Five rails, each 40 mm deep and 30 mm high, run from side to side of a two-column dresser, and this part carries them at mid-span, flush with their front and rear faces, down to a beam level with the underside of the lowest rail. Measured from that level, the rails' undersides lie at 0, 241, 468, 695 and 841 mm, and the top board starts at 871 mm. Drawer boxes pass 38 mm apart, one on each side, with 2 mm plastic liners between them and this part; it takes about 600 N downwards, shows as a dark line between the shut fronts, and is needed 3,000 times a year.

Rails and upright have to share the same 40 mm of depth, so each gives up half. The upright gets five laps, 20 mm deep from the rear, and stays whole over its front 20 mm. Each lap is 30.2 mm high for a 30 mm rail. The laps run right across the width, so a cutter passes straight through and leaves no corner to square.

At 32 mm wide it leaves 3 mm to each drawer box: 2 mm for the liner and 1 mm for play. The weakest section is 32 x 20 mm, where 600 N makes 0.9 MPa, so sawn spruce is ample. The first and last laps are open at the ends, which brings the lowest rail flush with the foot and the highest flush with the top, at 871 mm. Black paint hides it behind the gap.

CAD program (CadQuery, mm):

```python
"""Front upright."""

import cadquery as cq

HEIGHT = 991
TOP_T = 30
BASE_Z, BASE_H = 65, 52
TOP_Z = HEIGHT - TOP_T
DEEP_H = 223
GAP = 4
FRONT_Z = [BASE_Z + BASE_H + GAP + row * (DEEP_H + GAP) for row in range(4)]
RAIL_H, UPRIGHT_W = 30, 32
FRAME_D = 40
FIT = 0.2
RAIL_Z = [FRONT_Z[0] - 1 - RAIL_H] + [z - (GAP + RAIL_H) / 2 for z in FRONT_Z[1:]] + [TOP_Z - RAIL_H]  # undersides
UPRIGHT_H = TOP_Z - RAIL_Z[0]
UPRIGHT = (UPRIGHT_W, FRAME_D, UPRIGHT_H)

upright = cq.Workplane("XY").box(*UPRIGHT, centered=(True, True, False))
laps = (  # cross laps
    cq.Workplane("XY")
    .pushPoints([(0, 0, z - RAIL_Z[0]) for z in RAIL_Z])
    .box(UPRIGHT_W, FRAME_D / 2, RAIL_H + FIT, centered=(True, False, False))
)

result = upright.cut(laps)
```
